One button on the back of a prosthetic hand sends a command to its controller. It rests on a metal dome switch that lies in a round well, 9.4 mm wide, whose rim follows the curved back of the hand: it is about 3 mm above the switch's underside toward fingers and wrist, but only 2.6 mm at the two sides. From that underside, the switch's 8.4 mm wide body reaches 0.8 mm and its dome, 5 mm across, 0.9 mm; the dome clicks at 4.5 N after 0.25 mm. The button must move with the dome, stay in the well for good, and lie below the rim so that a table edge can't press it. A firm thumb gives 20 N. The hand is worn in rain and against sweaty sleeves. The series needs 250 a year.

At 250 a year so small a cap isn't worth a mould, so it is printed in PA12 powder and painted.

It is a disc, 8.4 mm across, which leaves 0.5 mm all round in the well: no rubbing, even if it is bonded slightly off centre. Underneath, a pip 2.5 mm across and 0.4 mm high stands on the dome and is bonded to it. It is only half as wide as the dome: a dome clicks when its middle gives way inside its shoulder, and a stiff face glued over 4 of its 5 mm would hold the shoulder too, which can dull the click or stop it. That leaves 4.9 mm² of bond instead of the 12.6 under a 4 mm pip, so the first ones must be tried with a pull and with presses near the edge. The pip's height lifts the disc 0.5 mm above the switch's body, twice the 0.25 mm travel, so under a press on its middle the disc doesn't land before the click.

The whole height is 1.2 mm, of which the disc takes 0.8. On the dome that puts the top at 2.1 mm, about 0.9 mm below the rim toward fingers and wrist, but only 0.5 mm below it at the sides. Powder print can stray by 0.2 mm on the well and again on the button, and paint and glue take about 0.1 mm more; the 0.5 mm just covers all of these. A disc 1.1 mm thick would leave only 0.2 mm at the sides, and a table edge that lies across the hand could reach the button. A press of 20 N gives 20 / 4.9 = 4.1 MPa on the pip, which is little for nylon. Spread over the disc, the same press bends it at the pip's edge to about 25 MPa, roughly half of what printed PA12 bears. The upper edge is rounded by 0.4 mm for the finger.

The part in CadQuery (millimetres):

```python
"""Button. z = 0 is the pip's underside, which lies on the dome, 0.9 mm above the switch's underside."""

import cadquery as cq

BUTTON_D = 8.4
BUTTON_H = 1.2  # keeps the top 0.5 below the rim at the well's sides
PIP = (2.5, 0.4)  # half as wide as the dome, whose shoulder must stay free to click

pip, lift = PIP

result = (
    cq.Workplane("XY")
    .circle(pip / 2)
    .extrude(lift)
    .faces(">Z")
    .workplane()
    .circle(BUTTON_D / 2)
    .extrude(BUTTON_H - lift)
    .faces(">Z")
    .edges()
    .fillet(0.4)
)
```
